Inside a robot joint, leads must pass up through a rotor shaft that spins at 3,030 rpm, and the slow output's angle must reach a sensor at the far end; this part does both, and 75 are needed a year. Measured from its lower end, it is bonded into a 20.04 mm seat for the first 6 mm, passes a spinning 22 mm bore from 7 to 93.5 mm, enters a 20 mm ball bearing from 94 to 98 mm, and carries a 20 mm encoder ring from there to 102 mm. A plastic liner of 16.9 mm outside diameter goes in from the top, and the bearing and ring must slide on from there.

Only bearing friction and the encoder ring load this part, so it can be a thin tube. I saw 6061 tube, 21 mm outside with a 17 mm bore, to 102 mm and turn both ends.

Between the seats the full 21 mm stays, which leaves 0.5 mm all round inside the spinning bore. The ends are turned to 19.98 mm. The lower one bonds into its seat, and the upper one lets the bearing and then the encoder ring slide on. The wall there is still about 1.5 mm.

The upper shoulder stops at 93 mm, 1 mm short of the bearing, so it can't push on it. The bore takes the liner with 0.1 mm of play, and both its mouths are chamfered.

The part in CadQuery (millimetres):

```python
"""Large cable tube. Its lower end is at z = -2, so a height above that end is z + 2."""

import cadquery as cq

SHORT_LEAD = 0.2
SNUG = 0.02

lip = 6  # the neck's end face
spigot = 12
deck = 72  # the face that carries the bearing plate
gear_face = 12

# rotor bearings, hollow shaft and cable tube
bearing_width = 7
tube_stock, tube_d, tube_bore, dish = 21, 20, 17, 3

# brake and encoders
star = 2.5
# The star is gripped between two bronze washers by a disc spring: (sheet, free height, fitted height, newtons).
# At a friction of 0.15 it slips at 2.1 N m, which is 212 at the joint: over the peak torque, and under the gear's momentary 369.
brake_spring = (0.7, 1.5, 1, 410)
# retaining ring on the brake hub (DIN 471): thickness
clip = 1.5

PLATE_LIP = 1.5
SPRING_GAP = 1
HUB_FLANGE = 1.5
FRICTION_WASHER = 0.5
ENCODER_RING = 3.5
HEAD_ARM = 3.5
AIR_GAP = 0.5

front_bearing_z = gear_face - bearing_width
hub_foot = deck + bearing_width
star_z = hub_foot + PLATE_LIP + 0.5 + HUB_FLANGE + FRICTION_WASHER
brake_spring_z = star_z + star + FRICTION_WASHER
motor_ring_z = brake_spring_z + brake_spring[2] + clip  # it lies on the brake's retaining ring
tube_bearing_z = motor_ring_z + ENCODER_RING
output_ring_z = tube_bearing_z + HEAD_ARM + 2 * AIR_GAP

foot, top = lip - spigot + dish + 1, output_ring_z + ENCODER_RING
seat = tube_d - SNUG
low, high = front_bearing_z - SPRING_GAP + 0.5, tube_bearing_z - 1

stock = cq.Workplane("XY").workplane(offset=low).circle(tube_stock / 2).extrude(high - low)

result = (
    cq.Workplane("XY")
    .workplane(offset=foot)
    .circle(seat / 2)
    .extrude(top - foot)
    .faces("<Z or >Z")
    .edges()
    .chamfer(0.3)
    .union(stock)
    .faces(">Z")
    .workplane(origin=(0, 0, top))
    .hole(tube_bore)
    .faces("<Z or >Z")
    .edges(cq.selectors.RadiusNthSelector(0))
    .chamfer(SHORT_LEAD)
)
```
